Each jaw of a bag gripper is a comb of eight 12 mm tines that hang from a bar and turn in under the bag. Between bar and tines the bag's flank would bulge out, so it needs a wall there.

Origin: middle of the bar's inner face, z up. The bar is 670 mm long and 50 mm high, with two 9 mm holes through it at y ±275, z = 0. The tines stand at 90 mm pitch, symmetric about y = 0, 9 mm behind that face. Under the bag their tops lie at z -134.

The comb picks bags off a conveyor with 60 mm rollers, one midway between each two tines, and may dip until the tine tops are 60 mm below the roller tops. A swung bag leans on the wall with 1.7 kN. Sacks are dusty, some hold food, and they tear on sharp edges. We build 800 a year.

The wall is a flat sheet on the bar's inner face, 654 mm long, from z 65 down to -88. Two M8 button screws through the bar hold it.

At full dip the roller tops stand at z -74, above the sheet's lower edge. So that edge has seven scallops between the tines, each 74 mm wide and 34 mm deep. Their crowns lie at z -54, 20 mm over the rollers. The tongues left between them stand in front of the tines.

Spread over the sheet, 1.7 kN puts about 0.7 kN on the 63 mm below the bar. That bends it with 22 N m, or 50 MPa in 2 mm of sheet. If it gives more, the tines catch it after 9 mm.

Stainless 304 needs no paint that sacks would rub off. Laser cutting gives the scallops at no extra step, and the edges are then broken so they don't cut the bags. But the sheet has 18 corners, two on each of the eight tongues and two at the top, and if they were square they would still be pointed enough to tear a sack with their edges broken. So each has a 5 mm radius in the laser's outline. The 16 mm tongues have room for it, and it opens the scallops' mouths from 74 to 83 mm.

The part in build123d (millimetres):

```python
"""Side plate, drawn flat: x runs along the bar, y up, and z from the bar's inner face toward the bag. The origin lies 268 above the middle of that face."""

from build123d import *

CLEAR = {3: 3.4, 4: 4.5, 5: 5.5, 6: 6.6, 8: 9, 10: 11, 12: 13.5, 16: 17.5, 20: 24}
BAR_Z = -268
STUD_Y = 275
TINES = 8
TINE_PITCH = 90
TINE_YS = [TINE_PITCH * (k - (TINES - 1) / 2) for k in range(TINES)]
SIDE_TOP, SIDE_BOTTOM, SIDE_T, SCALLOP, SIDE_CORNER = -203, -356, 2, 34, 5
STUDS = [(-STUD_Y, 0), (STUD_Y, 0)]

with BuildPart() as side:
    with BuildSketch() as outline:
        with BuildLine():
            end = TINE_YS[-1] + 12
            Polyline((TINE_YS[0] + 8, SIDE_BOTTOM), (-end, SIDE_BOTTOM), (-end, SIDE_TOP), (end, SIDE_TOP), (end, SIDE_BOTTOM), (TINE_YS[-1] - 8, SIDE_BOTTOM))
            for a, b in zip(TINE_YS, TINE_YS[1:]):  # the conveyor's rollers pass between the tines
                ThreePointArc((a + 8, SIDE_BOTTOM), ((a + b) / 2, SIDE_BOTTOM + SCALLOP), (b - 8, SIDE_BOTTOM))
            for y in TINE_YS[1:-1]:
                Line((y - 8, SIDE_BOTTOM), (y + 8, SIDE_BOTTOM))
        make_face()
        fillet(outline.vertices(), SIDE_CORNER)  # square corners would tear the sacks
        with Locations([(y, BAR_Z) for y, _ in STUDS]):
            Circle(CLEAR[8] / 2, mode=Mode.SUBTRACT)
    extrude(amount=SIDE_T, dir=(0, 0, 1))

result = side.part
```
